The pod of a drone is made as two thin half-shells that meet edge to edge along the centreline. Under the nose the seam needs a backing piece inside, bonded to both halves.

Distances are in mm aft of the nose tip, and depths are below it.
- The belly's outer line passes through 10 aft / 25 deep, 39 / 47, 101 / 64 and 201 / 74. The pod's half width there is 27, 51, 76 and 99.
- The shell is 1.4 thick.
- A probe passes through a 7 mm hole in the belly, on the seam, 161 aft. Keep clear of it.
- The piece is bonded into one half first and then guides the other into line.
- Loads are knocks in handling and landing shocks. The nose may get damp.
- Make 120 a year.

The strip only has to follow one curve, the belly line, so I cut that curve as the outline of a flat board. Birch plywood 18 mm thick, routed to that outline, gives a batten 18 mm wide that laps each half by 9 mm. It is 6 mm deep, 127 mm long, and varnished against damp.

It starts 26 mm behind the nose tip and ends 153 mm behind it, 4.5 mm short of the probe's hole.

The bonding face is straight across while the belly is round. It therefore bears near its two edges, and the adhesive fills a gap in the middle, about 1 mm at the front where the nose is tightest. Carving the face round would close that gap, but would need a second shaped cut for a joint that epoxy fills well enough.

The part in build123d (millimetres):

```python
"""Chin strip. x runs aft from the front end of its bonding face, 26 behind the nose tip; y is up, z to port.
In POD and POD_STRIPS the nose tip lies at -801, and its height is 205."""

import math
from bisect import bisect
from build123d import *

BLOCK_PLY = 18
POD = [(-801, 0, 205, 205, 2), (-791, 27, 180, 232, 2), (-762, 51, 158, 261, 2.1), (-700, 76, 141, 296, 2.2), (-600, 99, 131, 341, 2.3), (-500, 112, 128, 374, 2.4),
       (-400, 118, 128, 400, 2.5), (-250, 120, 130, 429, 2.8), (-120, 120, 132, 441, 3.2), (50, 119, 134, 441, 3.2), (160, 113, 138, 431, 3.1), (270, 96, 150, 410, 2.8)]
POD_WALL = 1.4
STRIP_H = 6
POD_STRIPS = {"Chin strip": (-775, -648, -1), "Brow strip": (-775, -635, 1), "Bay strip": (-228, -112, -1), "Tank bay strip": (-100, 116, -1)}  # from, to, on the crest or the belly
RIB_GAP = 0.1


def spline_through(xs, ys, x):
    """The natural cubic spline through the points, at x."""
    h = [b - a for a, b in zip(xs, xs[1:])]
    lead, rest = [0], [0]
    for k in range(1, len(h)):
        pivot = 2 * (h[k - 1] + h[k]) - h[k - 1] * lead[-1]
        rest.append((6 * ((ys[k + 1] - ys[k]) / h[k] - (ys[k] - ys[k - 1]) / h[k - 1]) - h[k - 1] * rest[-1]) / pivot)
        lead.append(h[k] / pivot)
    bend = [0] * len(xs)
    for k in range(len(h) - 1, 0, -1):
        bend[k] = rest[k] - lead[k] * bend[k + 1]
    k = min(max(bisect(xs, x), 1), len(h)) - 1
    a, b = (xs[k + 1] - x) / h[k], (x - xs[k]) / h[k]
    return a * ys[k] + b * ys[k + 1] + ((a**3 - a) * bend[k] + (b**3 - b) * bend[k + 1]) * h[k] ** 2 / 6


def faired(rows, y):
    """Half width, belly, crest and fullness at y; the nose comes out round."""
    run = [math.sqrt(row[0] - rows[0][0]) for row in rows]
    return [spline_through(run, [row[k] for row in rows], math.sqrt(y - rows[0][0])) for k in range(1, 5)]


def station(rows, y, wall):
    """The section at y, moved inward by wall square to the surface."""
    half, low, high, full = faired(rows, y)
    rate = [(b - a) / 0.02 for a, b in zip(faired(rows, y - 0.01), faired(rows, y + 0.01))]
    back = wall * rate[0] / math.hypot(1, rate[0])
    diagonal = 2 ** (0.5 - 1 / full)  # keeps the wall even round a full section's corners
    full += wall * (diagonal - 1) * full**2 * math.hypot(1 / half, 2 / (high - low)) / (math.sqrt(2) * diagonal * math.log(2))
    return (y + back, half - wall * math.hypot(1, rate[0]) + back * rate[0], low + wall * math.hypot(1, rate[1]) + back * rate[1],
            high - wall * math.hypot(1, rate[2]) + back * rate[2], full)


def pod_station(y, wall):
    return station(POD, 2 * y - station(POD, y, wall)[0], wall)


def pod_top(x, y, wall=0, side=1):
    """The height of the pod's back there; with side -1, of its belly."""
    _, half, low, high, full = pod_station(y, wall)
    return (low + high) / 2 + side * (high - low) / 2 * (1 - abs(x / half) ** full) ** (1 / full)


def strip_place(name):
    start, _, side = POD_STRIPS[name]
    return Pos(0, start, pod_top(BLOCK_PLY / 2, start, POD_WALL + RIB_GAP, side)) * Location(Plane.YZ)


name = "Chin strip"

start, end, side = POD_STRIPS[name]
outer, inner = ([(y - start, pod_top(BLOCK_PLY / 2, y, POD_WALL + inset, side) - strip_place(name).position.Z) for y in (start + (end - start) * k / 8 for k in range(9))] for inset in (RIB_GAP, RIB_GAP + STRIP_H))
with BuildPart() as strip:
    with BuildSketch():
        with BuildLine():
            for edge in (outer, inner):
                Spline(edge)
            for k in (0, -1):
                Line(outer[k], inner[k])
        make_face()
    extrude(amount=BLOCK_PLY / 2, both=True)

result = strip.part
```
